This part closes the rear of a small stepper motor and centres its rotor, which runs only 0.07 mm from the stator. Measured rearward from the stator stack's rear face, it holds an 8 × 14 × 4 ball bearing whose rear face lies at 4.7 mm, and it locates in the stack's 16 mm honed bore. The windings and their board fill an octagonal ring, 17.2 mm inside, 25 across and 4.5 deep; four 1 mm leads, 1.6 apart, leave sideways 4.55 mm from the stack through a soft grommet. Four M2.5 tie screws (heads 4.5 × 1.7) pass on a 23 mm square, their heads below the rear face, and a 4.76 mm screw slides out along the axis. The bearing pushes rearward with up to 133 N plus 40 N of preload. We need 3,000 a year, for dry air at 40 °C.

Bearing and stator must share one axis, so both fits are on one hub: a 15.99 mm spigot, 1.5 long, enters the stator's bore, and the 14.01 mm seat runs inside it, held to 0.025 mm in position. At 3,000 a year I die-cast the bell in A380, then turn these fits and drill the tie holes.

The outside is 28.1 mm square at the rim and 6.4 high, with 1.5° of draft. The winding room is a 25.7 mm octagon, 5.4 deep, with 3° on its walls. Behind the bearing, an 11.6 mm relief keeps the inner ring from rubbing, and a 7 mm hole lets the screw through. Corner reliefs 2.6 mm deep sink the 1.7 mm screw heads.

The lead notch is 9.6 mm wide outside and widens inward by 10° a side, so a pull on the leads wedges the grommet tighter.

CAD program (CadQuery, mm):

```python
"""Rear bell. The rim lies on z = 0, the rear face at z = REAR_H."""

import math
import cadquery as cq

LEAD_IN = 0.3
FRAME = 28.1  # across the bells at their rims
FRAME_R = 1.6
HOLE_PITCH = 23  # NEMA 11
TIE_HOLE = 2.8
REAR_H = 6.4
BELL_DRAFT = 1.5
CORE_DRAFT, CAST_R = 3, 0.6  # inside the bells
BELL_ROOM, BELL_ROOM_R = 25.7, 2  # octagon round the end turns
REAR_FLOOR = 1
HUB_D = 16.7  # as cast, at the rim
SPIGOT_D, SPIGOT_H = 15.99, 1.5  # centres each bell in the stator's honed bore
RELIEF_H = 2.6  # corner reliefs for the tie screws' heads
RELIEF_IN = 3  # their sides, from the screws
RELIEF_R = 4
RELIEF_EDGE_R = 0.8
EXIT_D = 7  # the screw's way out at the rear
RING_RELIEF_D, RING_RELIEF_H = 11.6, 0.5  # clears the rear bearing's inner ring
NOTCH_W = 9.6  # lead exit, at the outside
NOTCH_WEDGE = 10  # its sides widen inward
SEAT_D = 14.01
REAR_BEARING_Z = 1.7


def tan(degrees):
    return math.tan(math.radians(degrees))


def half_section(*points):
    """The section of a turned shape, from (diameter, z) pairs."""
    return cq.Workplane("XZ").polyline([(d / 2, z) for d, z in points]).close()


def octagon(across, radius):
    return (
        cq.Sketch()
        .rect(across, across)
        .rect(across, across, angle=45, mode="i")
        .reset()
        .vertices()
        .fillet(radius)
    )


def bell_outside(height):
    """A bell's drafted outside, from its rim on z = 0 up to its closed face."""
    outline = cq.Sketch().rect(FRAME, FRAME).vertices().fillet(FRAME_R)
    return cq.Workplane("XY").placeSketch(outline).extrude(height, taper=BELL_DRAFT)


def bell_room(depth):
    """The room for the end turns, between a bell's wall and its hub."""
    hub = cq.Solid.makeCone(HUB_D / 2, HUB_D / 2 + depth * tan(CORE_DRAFT), depth)
    return (
        cq.Workplane("XY")
        .placeSketch(octagon(BELL_ROOM, BELL_ROOM_R))
        .extrude(depth, taper=CORE_DRAFT)
        .cut(cq.Workplane(obj=hub))
        .faces(">Z")
        .edges()
        .fillet(CAST_R)
    )


def bell_spigot():
    return (
        cq.Workplane("XY")
        .circle(SPIGOT_D / 2)
        .extrude(-SPIGOT_H)
        .faces("<Z")
        .edges()
        .chamfer(LEAD_IN)
    )


def lead_notch(reach=FRAME):
    """The wedge-shaped lead exit in the rear bell's wall."""
    inner, outer = BELL_ROOM / 2 - 1, FRAME / 2
    wide = NOTCH_W / 2 + (outer - inner) * tan(NOTCH_WEDGE)
    side = [(wide, inner), (NOTCH_W / 2, outer + 0.1), (NOTCH_W / 2, reach)]
    return (
        cq.Workplane("XY")
        .polyline(side + [(-x, y) for x, y in reversed(side)])
        .close()
        .extrude(REAR_H - REAR_FLOOR, taper=CORE_DRAFT)
    )


def rear_bell_outside():
    pitch = FRAME + HOLE_PITCH - 2 * RELIEF_IN
    corners = (
        cq.Sketch()
        .rarray(pitch, pitch, 2, 2)
        .rect(FRAME, FRAME)
        .reset()
        .vertices()
        .fillet(RELIEF_R)
    )
    reliefs = (
        cq.Workplane("XY", origin=(0, 0, REAR_H - RELIEF_H))
        .placeSketch(corners)
        .extrude(RELIEF_H, taper=-CORE_DRAFT)
    )

    def is_nose(edge):
        c = edge.Center()
        return (
            edge.geomType() == "LINE"
            and abs(c.z - REAR_H + RELIEF_H / 2) < 0.01
            and max(abs(c.x), abs(c.y)) > FRAME / 2 - 0.5
        )

    return bell_outside(REAR_H).cut(reliefs).edges().filter(is_nose).fillet(RELIEF_EDGE_R)


seat = REAR_H - REAR_BEARING_Z
# Bearing seat, relief for the inner ring, and the screw's exit
bore = half_section(
    (0, -SPIGOT_H),
    (SEAT_D + 2 * LEAD_IN, -SPIGOT_H),
    (SEAT_D, LEAD_IN - SPIGOT_H),
    (SEAT_D, seat),
    (RING_RELIEF_D, seat),
    (RING_RELIEF_D, seat + RING_RELIEF_H),
    (EXIT_D, seat + RING_RELIEF_H),
    (EXIT_D, REAR_H),
    (0, REAR_H),
).revolve(360, (0, 0, 0), (0, 1, 0))
tie_holes = (
    cq.Workplane("XY")
    .rarray(HOLE_PITCH, HOLE_PITCH, 2, 2)
    .circle(TIE_HOLE / 2)
    .extrude(REAR_H)
)

result = (
    rear_bell_outside()
    .cut(bell_room(REAR_H - REAR_FLOOR))
    .cut(lead_notch())
    .union(bell_spigot())
    .cut(bore)
    .cut(tie_holes)
)
```
